Three control wires, each 2.5 mm thick, run down the inside of an electrical box's door before they loop across to the box. Something on the door must hold them.

- The wires come from buttons 200 mm above the box's lower edge and leave the door at 75 mm.
- The door's earth wire, 4.8 mm thick, joins them at 135 mm, leaves the door with them and is held by the same ties.
- They are held by push-in cable ties, which snap into a 5 mm hole in 1.5 mm sheet. The hole's axis must lie parallel to the door, across the wires. Each tie's barb reaches about 3 mm past the sheet.
- The fitter chooses where to put the ties.
- The door is 2 mm painted steel. Its outer face must show no screws.
- The door seal's inner edge runs beside the wires; keep the holding face at least 6 mm from it.
- The wires' side is free for 20 mm from that face, and the room behind the door is 25 mm deep.
- 2,000 a year.

The ties need a sheet standing square to the door, and the door's face can't have screws. A plain angle welded on does both.

It is laser-cut from 1.5 mm DC01 steel, the thickness the ties grip, and bent once at 1.5 mm inside radius. The foot reaches 14 mm and leaves nearly 12 mm of flat for spot welds. The same kind of steel as the door welds and paints with it.

The upright is 16 mm high. Its hole centres stand 10 mm off the door, which keeps each hole 4.5 mm clear of the bend and 3.5 mm from the free edge.

At 200 mm long, centred on the 300 mm box, it runs from 50 to 250 mm and so covers the whole drop. Eight 5 mm holes at 25 mm pitch let the fitter place the ties.

The model, in OpenSCAD:

```openscad
// Tie strip, for the door's hinge side. y = 0 is the door's inner face,
// and z = 0 lies 150 mm above the box's lower edge.

$fn = 96;

SHEET = 1.5;
BEND = 1.5;
TIE_PITCH = 25;
TIE_HOLE = 5;
TIE_HOLE_Y = 10;
TIES = 8;
WIDTH = 14;
HEIGHT = 16;

function arc(c, r, a0, a1, n = $fn / 4) =
    [for (i = [0 : n]) let (a = a0 + (a1 - a0) * i / n) c + r * [cos(a), sin(a)]];

// Sheet bent into an angle, with its upright leg centred on x = 0.
module folded(width, height, length, t = SHEET, r = BEND) {
    centre = [r + t / 2, r + t];
    linear_extrude(length, center = true)
        polygon(concat(
            [[width, 0]],
            arc(centre, r + t, 270, 180),
            [[-t / 2, height], [t / 2, height]],
            arc(centre, r, 180, 270),
            [[width, t]]
        ));
}

difference() {
    folded(WIDTH, HEIGHT, TIES * TIE_PITCH);
    for (k = [0 : TIES - 1])
        translate([0, TIE_HOLE_Y, TIE_PITCH * (k - (TIES - 1) / 2)])
            rotate([90, 0, 90])
                cylinder(d = TIE_HOLE, h = 2 * SHEET, center = true);
}
```
